Please design the lower half of a water tank that stays inside a mopping robot. It must hold at least 35 ml and never leak, since electronics sit nearby.

Take the plane it stands on as zero. Six fences, 9 mm high, stand round it and leave 50.6 x 54.6 mm between them. The ABS tank top closes it for good at 20.2 mm. That top is 50 x 54 mm with 6 mm corners. It has a continuous pointed ridge that melts into the rim, and a tongue inside it of 46.7 x 50.7 mm that reaches 2 mm down. A wick holder, 11.6 mm across, hangs through the middle to 2.0 mm above zero, and should drain the tank nearly dry. Its 8 mm cotton wick stands on a spring, with its lower end 5.7 mm above zero, over a 3 mm hole in the holder's foot. The robot bumps into walls all day. We build 200,000 a year.

To weld to an ABS top, the tank is ABS too, and ultrasound can then close the seam in one stroke. The shape is a plain cup, 50 x 54 mm at the rim, so it injection moulds without slides. The sprue sits in the middle of the floor and fills all four walls evenly.

Walls and floor are 1.5 mm. That puts the rim under the top's melting ridge and leaves 0.15 mm round its tongue. It also leaves 0.5 mm between the floor and the wick holder, so water can enter from below. But the wick itself ends 4.2 mm above the floor, and nearly 10 ml stays out of its reach: as drawn, the tank doesn't drain nearly dry. Before it is made, the wick must be cut 4 mm longer, and those 4 mm trimmed to 2.5 mm across, so that they hang through the spring and the hole to 0.2 mm above the floor.

Both faces are drafted by 1 degree toward the floor, which also gives play between the fences. The inside, about 47 x 51 x 18.7 mm, holds some 44 ml. The bottom edge is rounded by 2.5 mm outside and 1 mm inside: the wall stays even, and no sharp corner takes the slosh.

The model, in build123d:

```python
"""Tank, right way up. The brief's zero, the plane it stands on, is z = 23.3 here."""

from build123d import *

DRAFT = 1
TANK_L, TANK_W, TANK_CORNER, TANK_T = 50, 54, 6, 1.5
TANK_Z = 23.3
TANK_TOP_Z = 43.5
CUT = Mode.SUBTRACT


def prism(outline, root, end, draft=DRAFT, mode=Mode.ADD, blend=0.0):
    """An outline extruded from its root, drafted toward its end; blend rounds that end."""
    face = outline.face().moved(Location((0, 0, root)))
    if face.normal_at().Z * (end - root) < 0:
        face = -face
    body = extrude(face, abs(end - root), taper=draft, mode=Mode.PRIVATE).solid()
    add(body.fillet(blend, body.edges().group_by(Axis.Z)[-1 if end > root else 0]) if blend else body, mode=mode)


def oblong(length, width, radius=0):
    with BuildSketch() as outline:
        if radius:
            RectangleRounded(length, width, radius)
        else:
            Rectangle(length, width)
    return outline.sketch


def tank_outline(inset):
    return oblong(TANK_L - 2 * inset, TANK_W - 2 * inset, TANK_CORNER - inset)


with BuildPart() as tank:
    prism(tank_outline(0), TANK_TOP_Z, TANK_Z)
    fillet(tank.edges().group_by(Axis.Z)[0], 1 + TANK_T)
    with BuildPart(mode=CUT) as water:
        prism(tank_outline(TANK_T), TANK_TOP_Z, TANK_Z + TANK_T)
        fillet(water.edges().group_by(Axis.Z)[0], 1)

result = tank.part
```
